Twelve discs carry each of our tracked robots, two on every axle, one on each side of the track's guide horns. At 120 robots that makes 1,440 a year. Weight matters.

Work from the track's centre plane. The axle is 19.95 mm in diameter, ends at 46 and has an M10 thread in its end. The inner ring of its bearing, 28.6 mm over its shoulder, faces outward at 22 and must be clamped by the disc. The arm's hub around it is 58 mm in diameter, also ends at 22 and does not turn. The horns reach out to 28 and stand 21 mm above the track's running face, which lies 70 mm from the axis. The track is 75 mm wide on each side of the plane.

An 80 mm cap with four M4 screws on a 58 mm circle closes the outside. Two discs together carry up to 1.9 kN, in mud and grit.

I turn the disc from 6061-T6 bar. It weighs about 1.1 kg; in steel it would be 3.2 kg, or 25 kg more on each robot.

The tread is 140 mm in diameter and runs from 30 to 60 mm off the centre plane. Its inner face thus guides the horns with 2 mm of play. Half of the 1.9 kN over the 25.5 mm between its chamfers is only 37 N/mm.

A 27 mm nose touches the bearing's inner ring and nothing else. Behind it the disc widens to 58 mm only at 24, so it clears the fixed hub by 2 mm.

The M10 bolt pulls on a 6 mm floor inside the bore. This floor stands 1 mm off the axle's end, so the bolt's force goes into the bearing ring and does not end on the axle.

The cap sits in an 89 mm pocket over the bolt, on four M4 threads 11 mm deep.

CAD program (CadQuery, mm):

```python
"""Road wheel."""

import cadquery as cq

PITCH = {3: 0.5, 4: 0.7, 5: 0.8, 6: 1, 8: 1.25, 10: 1.5, 12: 1.75, 14: 2, 16: 2}
CLEAR = {3: 3.4, 4: 4.5, 5: 5.5, 6: 6.6, 8: 9, 10: 11, 12: 13.5}
ROAD_D = 140
HUB_D = 58
HUB_W = 44
AXLE_D = 20
DISC_FLOOR = 47
DISC_IN = 30
DISC_OUT = 60
CAP_SEAT = 53
CAP_D = 80
CAP_PCD = 58


def tapped(body, z, pcd, count, d, depth):
    """Blind threads; the core hole runs three pitches deeper."""
    return (
        body.copyWorkplane(cq.Workplane("XY", origin=(0, 0, z)))
        .polarArray(pcd / 2, 45, 360, count)
        .cboreHole(round(d - PITCH[d] + 0.01, 1), d, depth, depth + 3 * PITCH[d])
    )


def wheel_disc(d, cap_d, pcd, hub_d=HUB_D):
    axle_r, hub_r, r = AXLE_D / 2, hub_d / 2, d / 2
    recess_r, bolt_r = (cap_d + 9) / 2, CLEAR[10] / 2
    section = [
        (axle_r + 0.5, HUB_W / 2),
        (27 / 2, HUB_W / 2),
        (27 / 2, HUB_W / 2 + 2),
        (hub_r - 1, HUB_W / 2 + 2),
        (hub_r, HUB_W / 2 + 3),
        (hub_r, DISC_IN),
        (r - 2, DISC_IN),
        (r, DISC_IN + 2),
        (r, DISC_OUT - 2.5),
        (r - 2.5, DISC_OUT),
        ((d - 17) / 2, DISC_OUT),
        ((d - 22) / 2, DISC_OUT - 3),
        (recess_r + 0.5, DISC_OUT - 3),
        (recess_r, DISC_OUT - 3.5),
        (recess_r, CAP_SEAT),
        (bolt_r, CAP_SEAT),
        (bolt_r, DISC_FLOOR),
        (axle_r, DISC_FLOOR),
        (axle_r, HUB_W / 2 + 0.5),
    ]
    disc = cq.Workplane("XZ").polyline(section).close().revolve(360, (0, 0), (0, 1))
    return tapped(disc, CAP_SEAT, pcd, 4, 4, 11)


result = wheel_disc(ROAD_D, CAP_D, CAP_PCD)
```
